When the lock bolt of an indexing table moves 7 mm up or down, a pinion and a small cam rod beside it must move too. Design the link between them, 500 a year, greased and enclosed. From the pinion's axis, the bolt stands at (0, -90) and the rod at (-23.5, -102) mm, all upright. The pinion turns in the link; its neck is 82 mm across, with a 5.3 mm slot between a 93 mm shoulder above and a circlip below. The bolt ends in an M14 stud under a 20 mm shoulder, with a 20 mm nut; the rod has an M4 stud. If the pinion's coupling lands tooth on tooth, the bolt pushes with about 400 N. The housing leaves a 107 mm circle round the pinion, a trench 32 wide to the bolt and one 12.5 wide to the rod. Within that circle, the racks on both sides of the pinion leave only 95 mm between their tooth tips, which reach below the shoulder when the bolt is up.

All three seats can lie at one height, so the link is a flat plate, laser-cut and then ground on both faces. Ground to 5 mm it has 0.3 mm play in the pinion's slot, enough to turn freely while the coupling still follows the bolt closely.

The pinion's shoulder and circlip rub on it, so I choose 450 HB wear steel, which needs no hardening after cutting. A ring of 94 over 82.6 mm surrounds the neck and, when centred, clears each rack by 0.5 mm. A 28 mm arm runs to the bolt, where a 15 mm eye is clamped under the shoulder. In the tooth-on-tooth case the arm bends at the edge of the nut: 400 × 80 / 117 = 274 MPa, far below this steel's yield.

A 10 mm wing with a 4.5 mm hole carries the cam rod. The inner corners between ring and arm are rounded to 6 mm. Held by the pinion's neck, the plate also can't swing round the bolt.

The part in FreeCAD (millimetres):

```python
"""Shift plate."""

import FreeCAD as App
import Part
from FreeCAD import Vector

CLEAR = {4: 4.5, 6: 6.6, 8: 9}  # ISO 273 clearance holes
LOCK_R = 90
LOCK_AT = Vector(0, -LOCK_R, 0)
SHIFT_T, SHIFT_BORE, SHIFT_D, SHIFT_W, SHIFT_EYE = 5, 82.6, 94, 28, 15
CAM_AT = Vector(-23.5, -102, 0)
WING_W = 10


def slot_outline(start, end, wide):
    along = (end - start).normalize() * (wide / 2)
    side = along.cross(Vector(0, 0, 1))
    edges = [
        Part.LineSegment(start + side, end + side),
        Part.Arc(end + side, end + along, end - side),
        Part.LineSegment(end - side, start - side),
        Part.Arc(start - side, start - along, start + side),
    ]
    return Part.Face(Part.Wire([e.toShape() for e in edges]))


def wing_outline(wide):
    return slot_outline(LOCK_AT, CAM_AT, wide)


up = Vector(0, 0, SHIFT_T)

plate = Part.makeCylinder(SHIFT_D / 2, SHIFT_T)
plate = plate.fuse(slot_outline(Vector(0, 0, 0), LOCK_AT, SHIFT_W).extrude(up)).removeSplitter()
corners = [
    e for e in plate.Edges
    if e.BoundBox.ZLength > SHIFT_T / 2 and -LOCK_R / 2 - 1 < e.CenterOfMass.y < -1
]
plate = plate.makeFillet(6, corners)
plate = plate.fuse(wing_outline(WING_W).extrude(up)).removeSplitter()
plate = plate.cut(Part.makeCylinder(SHIFT_BORE / 2, SHIFT_T))
plate = plate.cut(Part.makeCylinder(CLEAR[4] / 2, SHIFT_T, CAM_AT))
plate = plate.cut(Part.makeCylinder(SHIFT_EYE / 2, SHIFT_T, LOCK_AT))

result = plate.removeSplitter()
Part.show(result)
```
